We need 300 covers a year to close an oval cylinder, 26 x 22 mm, that holds coolant at up to 8 bar. Heights count from the floor of the notch where the cover sits: the notch is 28 mm wide, runs across the full 30 mm of the body, has M2.5 threads at ±6.7 mm along and ±12.6 mm across, and is roofed at +4.5 mm by a flat plate with a central 4 mm feed hole, whose face seal (in an 8.2 mm recess, 1.05 mm deep) needs a flat to press on. The bore flares over its top 1.5 mm; the piston must be stopped at -4.4 mm, and its 17.8 mm round dome rises 6.9 mm above that stop.

Pressure lifts the cover with 468 mm² x 0.8 N/mm² = 374 N, or 94 N for each of four M2.5 screws. It is milled from 7075.

The plate is 4.4 mm thick, 0.1 mm below the roof, so the face seal is squeezed and the plate isn't. An oval spigot reaches down 4.4 mm, and its end is the piston's stop. Its groove starts 1.5 mm down, below the bore's flare, and holds a 1.5 mm O-ring at 23% squeeze.

A recess of 22.1 x 18.1 mm takes the piston's dome and leaves a 1.6 mm roof. As a clamped plate of 9 mm radius, that sees about 0.75 x 0.8 x 9² / 1.6² = 19 MPa.

The screw heads sit in pockets 2.7 mm deep, open to the sides so that a cutter runs straight in. The cover is symmetrical, so it can't go in the wrong way round.

The part in CadQuery (millimetres):

```python
"""Cylinder cover."""

import cadquery as cq

LEAD = 0.3  # lead-in of bores and spigots
RING_LEAD_L = 1.5
BODY_W = 30
COVER_W, COVER_T, COVER_CORNER = 27.8, 4.4, 0.5
COVER_SCREW_X = 6.7
COVER_SCREW_Y = 12.6
COVER_POCKET_W, COVER_POCKET_DEPTH = 7, 2.7
COVER_CLEAR = 2.7
SPIGOT_H, SPIGOT_PLAY, COVER_RECESS, COVER_ROOF_T, FEED_D = 4.4, 0.1, (22.1, 18.1), 1.6, 4
RING_GROOVE_W = 2
COVER_GLAND = 1.15
BORE = (26, 22)


def corners(x, y):
    return [(x, y), (-x, -y), (-x, y), (x, -y)]


COVER_HOLES = corners(COVER_SCREW_X, COVER_SCREW_Y)


def oval(size, z, height, shrink=0):
    return (
        cq.Workplane("XY", origin=(0, 0, z))
        .slot2D(size[0] - shrink, size[1] - shrink)
        .extrude(height)
    )


plate = (
    cq.Workplane("XY")
    .box(COVER_W, BODY_W, COVER_T, centered=(True, True, False))
    .edges("|Z")
    .chamfer(COVER_CORNER)
)

# Spigot, with the ring's groove below the bore's lead-in, and the recess for the piston's dome
spigot = oval(BORE, 0, -SPIGOT_H, SPIGOT_PLAY).faces("<Z").edges().chamfer(LEAD)
groove = oval(BORE, -RING_LEAD_L, -RING_GROOVE_W).cut(
    oval(BORE, -RING_LEAD_L, -RING_GROOVE_W, 2 * COVER_GLAND)
)
recess = oval(COVER_RECESS, -SPIGOT_H, SPIGOT_H + COVER_T - COVER_ROOF_T)
cover = plate.union(spigot.cut(groove)).cut(recess)

# Screw pockets, open to the sides
pocket_l = BODY_W - 2 * COVER_SCREW_Y + COVER_POCKET_W
pockets = (
    cq.Workplane("XY", origin=(0, 0, COVER_T))
    .pushPoints(corners(COVER_SCREW_X, BODY_W / 2))
    .slot2D(pocket_l, COVER_POCKET_W, 90)
    .extrude(-COVER_POCKET_DEPTH)
)
cover = cover.cut(pockets)

result = (
    cover.faces(">Z")
    .workplane(origin=(0, 0, COVER_T))
    .hole(FEED_D)
    .faces(">Z")
    .workplane(origin=(0, 0, COVER_T))
    .pushPoints(COVER_HOLES)
    .hole(COVER_CLEAR)
)
```
